Each front arm of a drone plugs into a socket at the hull's edge, and this part carries the arm's bending from there to a bracket inside. Distances are along the arm from the craft's centre. The bracket's eye has a 34.3 mm bore from 152 to 197 mm. The socket's 34.2 mm bore runs from 254 mm to a stop at 288 mm. Both joints are bonded. The rotor pulls up with 105 N at 790 mm. The arm's harness comes in through the socket and must leave between the two joints; its end plug measures 15.6 x 8.2 mm, and the leads need a rubber edge 1.5 mm thick. The hull is dry inside. 300 a year.

The two bores ask for a 34 mm round, and the harness wants it hollow, so I saw it from 34 x 1 mm tube in 6061-T6. At the eye's mouth the moment is 105 N x 593 mm = 62 N m. Over 831 mm³ that is 75 MPa, against a yield of about 275 MPa.

The length is 134.4 mm. With the outer end against the socket's stop, the inner end stays 1.5 mm short of the eye's bottom, so the tube never jams between the two while the glue sets.

The plug is 17.6 mm across its corners. With the rubber edge it needs a 22 mm hole, large for this tube. I drill it through one wall only, 66 mm from the inner end, clear of both glue joints. It faces sideways, at the neutral axis of the lifting load, and costs about 7 % of the stiffness there. On top or underneath it would cost about half.

CAD program (CadQuery, mm):

```python
"""Front root tube. z runs outward along the arm from the tube's inner end, 153.6 mm from the craft's centre; x points sideways."""

import math
import cadquery as cq

ARMS = (30, 90, 150, 210, 270, 330)  # degrees from the nose, front left first
STUB_END = 311
RIB_AT = -23
BAY_X = 10
PACK = (208, 90, 70)
SIDE_POST = 100
POST_GAP = 13
ROOT_D = 34
ROOT_WALL = 1
ROOT_START = 7
ROOT_EXIT = 66
ROOT_EXIT_D = 22
ROOT_END = STUB_END + RIB_AT


def post_radius(angle):
    way = round(math.cos(math.radians(angle)), 6)
    return (BAY_X + math.copysign(PACK[0] / 2 + POST_GAP, way)) / way if way else SIDE_POST


def root_length(angle):
    return ROOT_END - post_radius(angle) - ROOT_START


angle = ARMS[0]

root = (
    cq.Workplane("XY")
    .circle(ROOT_D / 2)
    .circle(ROOT_D / 2 - ROOT_WALL)
    .extrude(root_length(angle))
)
root_exit = cq.Workplane("YZ", origin=(0, 0, ROOT_EXIT)).circle(ROOT_EXIT_D / 2).extrude(ROOT_D)

result = root.cut(root_exit)
```
